The elevator servo sits in the cabin of our model glider and the elevator is at the far end of the boom. Design the rod between them.

Datum: the hole in the servo's arm; x aft, y right, z up.

- Arm: 1.5 mm thick, with a vertical hole of 1.5 mm. The arm can be taken off to fit the rod.
- Guide tube: 2 mm bore, straight from (70, 5.1, 2.4) to (698, 50.6, −8.0). The rod is fed in from the cabin.
- Clevis at the elevator: its pin is at (773, 56, −9.3). Its body reaches 24 mm back toward the servo, is tapped M1.6 x 0.35, and should hold 8 mm of thread. The length must be adjustable there.

The servo pushes and pulls with 10.7 N when its arm is square to the rod, and with up to 12 N at the ends of its swing. Its arm swings about 27° each way on a 15 mm radius, so the front end also shifts sideways by under 2 mm. One per aircraft, 12,000 a year.

Pushing is the hard case. The longest free piece, from the tube's end to the clevis pin, is about 75 mm with the elevator level, and 82 mm once the arm has pushed its full 6.8 mm. A 1.4 mm steel wire buckles there at π² × 200,000 × 0.189 / 82² = 55.5 N, 4.6 times the servo's force there, 10.7 / cos 27° = 12 N. It has 0.3 mm of play all round in the tube, and it still bends enough to follow the arm's sideways shift.

Spring steel comes back straight after that bending. The wire is bent at the front only. A Z-bend drops 7.2 mm through the arm's hole and ends in a 7 mm tail, so it holds itself without another part. Its bends have a 2.8 mm radius and leave a straight piece for the 1.5 mm arm.

From there the rod runs straight for 759 mm, in line with the tube, and goes in threaded end first. The last 12 mm have a rolled M1.6 thread, of which the clevis holds 8 mm. Turning the clevis sets the length, 0.35 mm a turn.

CAD program (CadQuery, mm):

```python
"""Elevator pushrod, where it lies in the aircraft: the brief's datum, the hole in the servo's arm, is at (225, -25, 49.25) here, and the axes run the same way."""

import cadquery as cq

STAB_Z = 60
ELEVATOR_X = 998
ARM_Z = 12.75
ARM_R = 15
TAIL_SERVO_X = 225
TAIL_SERVOS = {"elevator": (-10, 36.5, 1), "rudder": (14.5, 32, -1)}  # sunk to the boom's level: y, z of the lugs, and the rod over or under the arm
HORN_HOLES = (9.3, 13.3, 17.3)
HORN_FOAM = 5.4
ROD_D, ROD_BEND, ROD_THREAD, ROD_TAIL, Z_BEND = 1.4, 2.8, 1.6, 7, 7.2
CLEVIS_LENGTH = 24
CLEVIS_GRIP = 8
ELEVATOR_HORN_Y = 31


def rod(start, way, d, length):
    """A cylinder."""
    return cq.Workplane(cq.Plane(start, normal=way)).circle(d / 2).extrude(length)


def bent_wire(corners, d, radius):
    path = cq.Workplane(obj=cq.Wire.makePolygon(corners).fillet(radius))
    return (
        cq.Workplane(cq.Plane(corners[0], normal=corners[1] - corners[0]))
        .circle(d / 2)
        .sweep(path, transition="transformed")
    )


# A servo upright in the cradle with its arm to the left, and a straight rod from there to the horn on the right.
servo_y, servo_z, side = TAIL_SERVOS["elevator"]
step = cq.Vector(0, 0, side * Z_BEND / 2)
eye = cq.Vector(TAIL_SERVO_X, servo_y - ARM_R, servo_z + ARM_Z)
pin = cq.Vector(ELEVATOR_X, ELEVATOR_HORN_Y, STAB_Z - HORN_FOAM / 2 - HORN_HOLES[2])
along = (pin - eye - step).normalized()
corners = [
    eye - step - along * ROD_TAIL,
    eye - step,
    eye + step,
    pin - along * (CLEVIS_LENGTH - CLEVIS_GRIP),
]

pushrod = bent_wire(corners, ROD_D, ROD_BEND).union(
    rod(corners[-1], corners[-2] - corners[-1], ROD_THREAD, CLEVIS_GRIP + 4)
)

result = pushrod
```
